- Moves along the inside of a turbine nozzle to set the jet, and shuts it off by pressing on the nozzle's mouth.
- Datum: the shoulder at the front of its 40 mm rod. A fillet of 0.5 joins it to the register.
- Rod end, in front of the shoulder: register 24.97 mm × 22, then M24 up to 54. The register has a groove, 23 across and 7 wide, centred at 11.
- Seat: cone of 27.5° to the axis, 125 across at its narrow end. That end is 135 in front of the datum when shut.
- Travel: 100 back. A fixed rod support stands 114 behind the datum in the shut position.
- It goes in from the front through a throat of 170.
- The rod pushes or pulls with up to 30 kN.
- Water at up to 13 bar, with fine sand.
- It must not unscrew in service, but must be replaceable.
- 20 a year and spares.

What shuts the jet is a narrow band on a cone, so cone and seat share the same 27.5°. The tip is turned from stainless 420. Its front is induction-hardened to 52 HRC against sand and then ground.

- The cone continues past the seat to a rounded belly of about 154 mm. That covers the 125 mm mouth with cone to spare, and still passes the 170 mm throat with 8 mm all round.
- Behind the belly it narrows to a 52 mm neck, so the water that comes along the rod is led out gradually over the belly.
- The tip ends flush with the rod's shoulder. Its 25 mm bore has a chamfer of 1 mm × 45° at the mouth, which clears the shoulder's 0.5 mm fillet: a sharp edge would land on the fillet and hold the tip about 0.4 mm off. Fully open, it stays 14 mm clear of the support.
- A 25 mm bore on the rod's register centres it, and the M24 thread draws it tight. Round the register the neck keeps some 1,470 mm², so 30 kN gives about 20 MPa.
- Two flats, 46 mm across, take a spanner. An M6 set screw enters the rod's groove and locks the tip at whatever angle it tightens.

The part in CadQuery (millimetres):

```python
"""Spear tip. z runs back from the cone's sharp apex; the brief's datum, the rod's shoulder, is at z = 255."""

import math
import cadquery as cq


def tan(angle):
    return math.tan(math.radians(angle))


SIDES = (-1, 1)
SPEAR_ANGLE = 27.5
SPEAR_D = 154
SPEAR_L = 255
SPEAR_NECK_D = 52
SPEAR_NECK_L = 24
REGISTER_D, REGISTER_L, TAIL_THREAD, TAIL_RELIEF = 25, 22, 26, 6  # the tip goes on the rod by a register and M24
TAIL_L = REGISTER_L + TAIL_RELIEF + TAIL_THREAD
TIP_SOCKET = (REGISTER_L + 2, TAIL_L + 5)  # depths of its bore and of its thread
BORE_CHAMFER = 1  # clears the 0.5 fillet at the rod's shoulder
TIP_FLATS = 46
TIP_FLAT_L = 18
TIP_SCREW_AT = 11
THREAD_D, PITCH = 24, 3


def arc_ends(before, corner, after, r):
    """The points where a fillet of radius r meets the two sides of a corner."""
    corner = cq.Vector(*corner)
    a = (cq.Vector(*before) - corner).normalized()
    b = (cq.Vector(*after) - corner).normalized()
    length = r / math.tan(a.getAngle(b) / 2)
    return [(p.x, p.y) for p in (corner + a * length, corner + b * length)]


crown, neck = SPEAR_D / 2 + 9, SPEAR_NECK_D / 2
point = (2 * tan(SPEAR_ANGLE), 2)
shoulder = (crown, crown / tan(SPEAR_ANGLE))
neck_root = (neck, SPEAR_L - SPEAR_NECK_L)
neck_end = (neck, SPEAR_L)
crown_arc = arc_ends(point, shoulder, neck_root, 44)
neck_arc = arc_ends(shoulder, neck_root, neck_end, 12)

tip = (
    cq.Workplane("XZ")
    .moveTo(0, 2)
    .lineTo(*point)
    .lineTo(*crown_arc[0])
    .tangentArcPoint(crown_arc[1], relative=False)
    .lineTo(*neck_arc[0])
    .tangentArcPoint(neck_arc[1], relative=False)
    .lineTo(*neck_end)
    .lineTo(0, SPEAR_L)
    .close()
    .revolve(360, (0, 0, 0), (0, 1, 0))
)

# Threads from the face; the drill runs three pitches further.
tip = (
    tip
    .faces(">Z").workplane(origin=(0, 0, SPEAR_L)).hole(THREAD_D - PITCH, TIP_SOCKET[1] + 3 * PITCH)
    .faces(">Z").workplane(origin=(0, 0, SPEAR_L)).hole(THREAD_D, TIP_SOCKET[1])
    .faces(">Z").workplane(origin=(0, 0, SPEAR_L)).cskHole(REGISTER_D, REGISTER_D + 2 * BORE_CHAMFER, 90, TIP_SOCKET[0])
)

flats = (
    cq.Workplane("XY", origin=(0, 0, SPEAR_L - TIP_FLAT_L))
    .pushPoints([(side * TIP_FLATS * 3 / 4, 0) for side in SIDES])
    .rect(TIP_FLATS / 2, 2 * TIP_FLATS)
    .extrude(TIP_FLAT_L)
)
screw = cq.Workplane("YZ").center(0, SPEAR_L - TIP_SCREW_AT).circle(6 / 2).extrude(neck)

result = tip.cut(flats).cut(screw)
```
